- Guides a servo's flat lead out through a thin metal floor, keeps its edge off the wires and keeps dust and splashes out.
- Floor: 0.5 mm thick, with a round-ended slot 4.2 x 2.2 mm. Datum: the slot's centre.
- Lead: three wires of 0.95 mm, side by side at 1 mm pitch along the slot, centred.
- When the lead is pulled, a sleeve on it, 3.55 x 1.55 mm, bears on the inner side; the piece must stay in place.
- The lead must still slide through by hand when the case is opened.
- It is fitted from inside. Oil and grease are near.
- 5,000 a year.

Grease nearby points to nitrile rubber, and the shape has to snap into a slot, so it is moulded with a flange on each side of a 0.5 mm neck.

Both flanges overlap the slot by 0.3 mm all round. The outer one is only 0.3 mm thick with a 0.2 mm chamfer, because it has to fold through the slot from inside. The inner one is 0.5 mm thick, since a pull on the lead presses the sleeve against it.

One slit takes all three wires. It is 0.75 mm wide against wires of 0.95, a squeeze of about a fifth. That grips the lead, with only small gaps left between the wires, and still lets it slide when the owner opens the case. The sleeve is larger than the slit, so it lands on rubber. It is smaller than the metal slot, so the pull that the grommet withstands is to be tested.

CAD program (FreeCAD, mm):

```python
"""Grommet. The slot's centre, the datum, lies at LEAD_EXIT, 0.4 mm from the origin toward -x; z = 0 is the floor's outer face, and +z points into the case."""

import FreeCAD as App
import Part
from FreeCAD import Vector

BREAK = 0.1
FLOOR_T = 0.5
WIRE_PITCH = 1
LEAD_EXIT = (-0.4, 0)
SLOT_L, SLOT_W, GROMMET_LIP, GROMMET_IN, GROMMET_OUT = 4.2, 2.2, 0.3, 0.5, 0.3
LEAD_GRIP = 0.75  # the grommet's slit is a fifth narrower than the wires


def slot_face(spacing, width):
    """A slot along y, centred on LEAD_EXIT, with its arcs' centres spacing apart."""
    x, y = LEAD_EXIT
    r = width / 2
    y0, y1 = y - spacing / 2, y + spacing / 2
    a, b = Vector(x + r, y0, 0), Vector(x + r, y1, 0)
    c, d = Vector(x - r, y1, 0), Vector(x - r, y0, 0)
    edges = [
        Part.LineSegment(a, b).toShape(),
        Part.Arc(b, Vector(x, y1 + r, 0), c).toShape(),
        Part.LineSegment(c, d).toShape(),
        Part.Arc(d, Vector(x, y0 - r, 0), a).toShape(),
    ]
    return Part.Face(Part.Wire(edges))


def slot_plan(grow=0):
    return slot_face(SLOT_L - SLOT_W, SLOT_W + 2 * grow)


def prism(plan, z0, z1):
    return plan.translated(Vector(0, 0, z0)).extrude(Vector(0, 0, z1 - z0))


def level_edges(shape, z):
    """The edges that lie in the plane at height z."""
    return [e for e in shape.Edges if all(abs(v.Z - z) < 1e-5 for v in e.Vertexes)]


def lead_slot(width):
    return slot_face(2 * WIRE_PITCH, width)


grommet = prism(slot_plan(GROMMET_LIP), -GROMMET_OUT, 0)
grommet = grommet.fuse(prism(slot_plan(), 0, FLOOR_T))
grommet = grommet.fuse(prism(slot_plan(GROMMET_LIP), FLOOR_T, FLOOR_T + GROMMET_IN)).removeSplitter()
grommet = grommet.makeChamfer(2 * BREAK, level_edges(grommet, -GROMMET_OUT))
grommet = grommet.cut(prism(lead_slot(LEAD_GRIP), -GROMMET_OUT, FLOOR_T + GROMMET_IN))

result = grommet
Part.show(result)
```
